- Gives a removable fuse hatch its threads, inside a clear polycarbonate hood on a 12 kV truck.
- Datum: the line of two M6 nylon bolts, 238 mm apart. The bolts are 16 mm long and pass 3 mm of hatch and 3 mm of hood.
- The hood's inner face is flat from 16 mm on one side of the line, where the hatch opening begins, to 20 mm on the other, where the hood bends.
- Live fuse clips stand 30 mm beyond the opening's side of the line and 40 mm behind the hood's face.
- The hatch is opened for fuse changes only. 600 a year.

With live clips this near, a metal nut strip is out of the question, so the thread has to be in plastic. I take polycarbonate V0, like the hood, because the two cement together well and a loose nut can't fall among the fuses.

The bar is a sawn strip, 25 × 10 mm and 278 mm long. The bolts have 16 − 3 − 3 = 10 mm left behind the hood, and the bar is just that thick, so the whole thread is used and nothing sticks out towards the clips. The width of 25 mm stays 3.5 mm back from the opening's edge and 7.5 mm from the hood's bend, and gives a broad face for the cement.

Two M6 threads run right through, 20 mm from the ends. That is enough plastic round them for bolts that are only made finger-tight.

CAD program (CadQuery, mm):

```python
"""Hatch bar. Cemented inside the hood, it gives the nylon bolts their thread."""

import cadquery as cq

FUSE_HATCH = ((-250, 250), (1180, 1458))
HATCH_BAR = (25, 10, FUSE_HATCH[1][1] - FUSE_HATCH[1][0])

# Bolts sit 20 in from either end of the bar, which is as long as the hatch opening is high
BOLT_PITCH = HATCH_BAR[2] - 2 * 20

bar = (
    cq.Workplane("XY")
    .box(*HATCH_BAR)
    .faces(">Y")
    .workplane()
    .rarray(1, BOLT_PITCH, 1, 2)
    .hole(6)
)

result = bar
```
